- Pushes soap out of a hand pump's cylinder and draws the next dose in.
- Datum: the shoulder on the pump's stem that it bears against. Sizes run downwards.
- Stem below the shoulder: 8.0 mm, narrowing to 7.92 mm at 4.4 mm. The shoulder is 9.6 mm across.
- Spring: 11 mm outside, 9 mm inside, pushing up at 4.4 mm with 8 to 20 N.
- Cylinder: moulded PP with draft. Where a seal 8.4 mm below the shoulder runs, it is 14.10 mm at rest and 13.90 mm after the 11 mm stroke. With the pump pressed, the bore ends 9.4 mm below the shoulder.
- Pressure from below: up to 6 bar if the spout is blocked. On the return it must hold suction.
- Friction must stay well below the spring's force. Seal and bore get silicone oil.
- At least 8,000 strokes, in soap; 100,000 pieces a year.

The bore changes by 0.2 mm along the stroke, so a stiff disc would either leak at the top or jam at the bottom. The seal is a flexible lip in LDPE, which is softer than the PP bore.

The lip is 14.3 mm across when free, 0.2 mm tight at rest and 0.4 mm tight when pressed. It points down, so the soap's pressure spreads it against the bore. It is 4 mm long and thins from 0.7 to 0.3 mm over its last 1.4 mm, and only a 0.2 mm band touches. That keeps friction low: I estimate 2 to 7 N at the end of the stroke, against the spring's 20 N. Wear over 8,000 strokes is to be tested.

The hub is 4.4 mm tall and 13.6 mm across. Its lower edge runs 0.2 to 0.3 mm clear of the bore and takes a slanted push before the lip is crushed. Its bore narrows from 7.8 to 7.72 mm and is 0.2 mm tight on the stem. The shape has no undercut, so it moulds without slides.

The model, in OpenSCAD:

```openscad
/* Piston. Origin on the spring's seat. A hub with one feathered lip, which the soap's pressure spreads against the bore. */

$fn = 96;

DRAFT = 1;
BORE_DRAFT = 0.5;
TIGHT = 0.2;
LEAD = 0.3;
CORNER = 0.3;
BORE = 14;
FOOT_D = 8;

// its hub, which runs just clear of the bore and takes a slanted push
PISTON_D = 13.6;
PISTON_H = 4.4;

// the lip, its feathered end and the band that seals
LIP_L = 4;
LIP_T = 0.7;
FEATHER_L = 1.4;
LIP_TIP = 0.3;
LIP_BAND = 0.2;
LIP_D = BORE + 0.3;  // 0.2 to 0.4 tight in the drafted bore, on which it presses with 8 to 23 N

// What draft adds to a diameter over this length.
function taper(length, angle = DRAFT) = 2 * length * tan(angle);

function unit(v) = v / norm(v);

// The arc that rounds corner p between its neighbours a and b.
function fillet(a, p, b, radius, steps = 12) =
    let (
        u = unit(a - p),
        v = unit(b - p),
        half = acos(u * v) / 2,
        inward = unit(u + v),
        along = unit(v - u),
        centre = p + inward * radius / sin(half)
    )
    [for (i = [0 : steps])
        let (t = (90 - half) * (2 * i / steps - 1))
        centre + radius * (along * sin(t) - inward * cos(t))];

// Half a section through the axis, from corners (diameter, z); a third figure rounds the corner.
function section(corners) =
    let (
        points = [for (c = corners) [c[0] / 2, c[1]]],
        n = len(points)
    )
    [for (i = [0 : n - 1])
        each len(corners[i]) == 3
            ? fillet(points[(i + n - 1) % n], points[i], points[(i + 1) % n], corners[i][2])
            : [points[i]]];

bore = FOOT_D - TIGHT;
feather_d = LIP_D - (LIP_D - PISTON_D) * FEATHER_L / LIP_L;

module piston() {
    rotate_extrude()
        polygon(section([
            // hub
            [bore - taper(PISTON_H, BORE_DRAFT), 0],
            [bore, PISTON_H - LEAD],
            [bore + 2 * LEAD, PISTON_H],
            [PISTON_D - taper(PISTON_H), PISTON_H],
            [PISTON_D, 0],
            // lip
            [LIP_D, LIP_BAND - LIP_L],
            [LIP_D, -LIP_L],
            [LIP_D - 2 * LIP_TIP, -LIP_L],
            [feather_d - 2 * LIP_T, FEATHER_L - LIP_L],
            [PISTON_D - 2 * LIP_T, 0, CORNER],
        ]));
}

piston();
```
